Four of these carry the edge of a turning disc above a fixed plastic deck, so 120,000 are needed each year. Take the deck's top face and the disc's axis as datum. The disc's foot is a flat ring from radius 90.1 to 92 mm, and must run 3 mm above the deck at up to 600 rpm. One part may have to take a whole 50 N push. Another ring of the disc turns inside radius 87, and the corner of the deck's outer wall begins at 92.3. The deck is 2.5 mm thick and has two 2.2 mm holes for each part, at radius 90.5 and 14 degrees either side of its middle. The parts stay in for good, through wet use and washing at 70 °C.

The ring slides fast but, under the disc's own weight, presses lightly, which suits moulded acetal. The part is a curved runner 3.5 mm wide on a 90.5 mm radius, so it lies under the whole ring and stays clear of the wall and the inner ring.

Its flat top is 48 mm long. With 1.9 mm of ring on it, the full 50 N gives 50 / 91 mm² = 0.55 MPa. But at 600 rpm the ring slides at 5.7 m/s, which makes 3.1 MPa·m/s, and plain acetal bears only about 0.1 in steady dry running. As drawn, the part misses this load some thirty times over, and a full push held on it would melt its top. No cure lies within the brief. Even a bearing plastic with a friction of 0.1 would make 0.1 × 50 × 5.7 = 28.5 W of heat, more than the disc's plastic ring can steadily shed through its 1.9 mm foot. A ball bearing that fits into the 3 mm above the deck bears only some 20 N, and a bigger one needs a slot, where the deck has only the two stud holes.

So the choice is the lead engineer's, and no mould should be ordered before it is made. Either ball-bearing rollers, sealed and stainless for the washing, take this part's place and stand up through slots in the deck; a runner left beside them at the same height would still rub. The slots must keep off the part's middle, where there is a notch for the bowl under the deck. Or two ball bearings set apart at the hub, sealed and stainless too, hold the disc level, and this part is made lower, so that a push leaves it a steady load of no more than 0.1 × 91 / 5.7 = 1.6 N at full speed. One bearing alone won't do: it lets the disc tip by some 10 minutes of arc, which is 0.26 mm at the ring, and the ring then rests on this part.
 Both ends of the runner fall away at 10 degrees, so the passing ring can't catch an edge.

Two 2 mm studs go through the deck. Their ends are heat staked into heads 3.2 mm across and 1.2 mm high, which needs no extra piece. The mould parts at the underside, and the gate sits on the inner side, off the running face. Its scar has 1.75 mm of room there, but under 0.1 mm on the outer side, next to the deck's wall.

The model, in CadQuery:

```python
"""Glide, drawn as staked: it is moulded with plain 2 mm studs, about 5.6 long.

The origin is on the deck's top face at the runner's middle; the disc's axis is at x = -90.5.
"""

from math import cos, radians, sin, tan
import cadquery as cq

DRAFT = 1
WALL = 2.5
LIP_R = 100
DECK_Z = 36
PLATE_Z = 39
GLIDE_R, GLIDE_W, GLIDE_ARC, GLIDE_FLAT, GLIDE_RAMP = 90.5, 3.5, 36, 48, 10
STUD_ANGLES = (-14, 14)
STUD_D = 2
STUD_HEAD_D = 3.2
STUD_HEAD = 1.2


def polar(radius, angle):
    return radius * cos(radians(angle)), radius * sin(radians(angle))


def curved_slot(radius, middle, arc, width):
    start, end = middle - arc / 2, middle + arc / 2
    inner, outer = radius - width / 2, radius + width / 2
    return (
        cq.Workplane("XY")
        .moveTo(*polar(outer, start))
        .threePointArc(polar(outer, middle), polar(outer, end))
        .tangentArcPoint(polar(inner, end), relative=False)
        .threePointArc(polar(inner, middle), polar(inner, start))
        .tangentArcPoint(polar(outer, start), relative=False)
        .close()
    )


height = PLATE_Z - DECK_Z
ramp = height / tan(radians(GLIDE_RAMP))
ramped = (
    cq.Workplane("YZ")
    .polyline([
        (-GLIDE_FLAT / 2 - ramp, 0),
        (GLIDE_FLAT / 2 + ramp, 0),
        (GLIDE_FLAT / 2, height),
        (-GLIDE_FLAT / 2, height),
    ])
    .close()
    .extrude(LIP_R)
)

stud_points = [polar(GLIDE_R, angle) for angle in STUD_ANGLES]
studs = (
    cq.Workplane("XY", origin=(0, 0, -WALL))
    .pushPoints(stud_points)
    .circle(STUD_D / 2)
    .extrude(WALL)
)
heads = (
    cq.Workplane("XY", origin=(0, 0, -WALL))
    .pushPoints(stud_points)
    .circle(STUD_HEAD_D / 2)
    .extrude(-STUD_HEAD)
)

runner = (
    curved_slot(GLIDE_R, 0, GLIDE_ARC, GLIDE_W)
    .extrude(height, taper=DRAFT)
    .intersect(ramped)
    .union(studs)
    .union(heads)
)

result = runner.translate((-GLIDE_R, 0, 0))
```
